Inside a robot's forearm, a 20 mm hollow shaft turns within a tubular one. Held only at its ends, about 1,185 mm apart, the inner shaft would whirl near 2,100 rpm, yet it must run at 3,060 rpm. A support is needed at two points between.

- Inner shaft: hardened and ground, 20 mm.
- Outer shaft: bore 25.6 mm, left as drawn, so neither accurate nor quite straight.
- Speed between the two: up to 6,100 rpm in short bursts, when they turn opposite ways.
- Load: about 8 N of shaft weight at each support.
- Each support is pushed in from an end, up to 420 mm deep, and must stay there.
- No lubricant can be added later.
- Two go into each robot: 400 a year.

With no later lubrication and only 2.8 mm of radial space, a plain bush that holds its own oil fits best. I turn it from oil-impregnated sintered bronze rod.

The bore is 20.05 mm, enough play to run freely yet little enough to stop whirling. At 16 mm long, the bush carries 8/(20 × 16) = 0.025 MPa. The surface speed reaches 6.4 m/s in bursts, so the product is only 0.16 MPa m/s; wear is to be tested.

A press fit in the raw tube would pass its errors to the bore. The bush is therefore 25.3 mm outside, 0.3 mm smaller than the tube, and has two grooves for 24 × 1 mm O-rings. The grooves are 24 mm at the bottom, which squeezes each ring by 0.2 mm. The rings hold the bush in place, let it line up with the shaft and damp it. They sit 3 mm from each end, as far apart as the length sensibly allows.

The model, in CadQuery:

```python
"""Large steady."""

import cadquery as cq

LEAD_IN = 0.5

TUBE_SEAT = {10: 15, 20: 27}
TUBE_BORE = {10: 13.6, 20: 25.6}
STEADY_LENGTH = 16
STEADY_PLAY = 0.05
STEADY_GAP = 0.3
CORD, CORD_SQUEEZE, CORD_GROOVE, CORD_AT = 1, 0.2, 1.5, (3, STEADY_LENGTH - 3)
C = LEAD_IN


def steady(d):
    r, bore = (TUBE_BORE[d] - STEADY_GAP) / 2, (d + STEADY_PLAY) / 2
    return (
        cq.Workplane("XY")
        .circle(r)
        .circle(bore)
        .extrude(STEADY_LENGTH)
        .faces("|Z")
        .edges(cq.selectors.RadiusNthSelector(1))
        .chamfer(C)
        .faces("|Z")
        .edges(cq.selectors.RadiusNthSelector(0))
        .chamfer(0.8)
    )


def groove_r(d):
    return TUBE_BORE[d] / 2 - CORD + CORD_SQUEEZE


def make_ring(bore, outside, width):
    edge = min(0.3, width / 10)
    return (
        cq.Workplane("XY")
        .circle(outside / 2)
        .circle(bore / 2)
        .extrude(width)
        .faces("|Z")
        .edges()
        .chamfer(edge)
    )


d = 20

result = steady(d)
for z in CORD_AT:
    ring = make_ring(2 * groove_r(d), TUBE_SEAT[d], CORD_GROOVE)
    result = result.cut(ring.translate((0, 0, z - CORD_GROOVE / 2)))
```
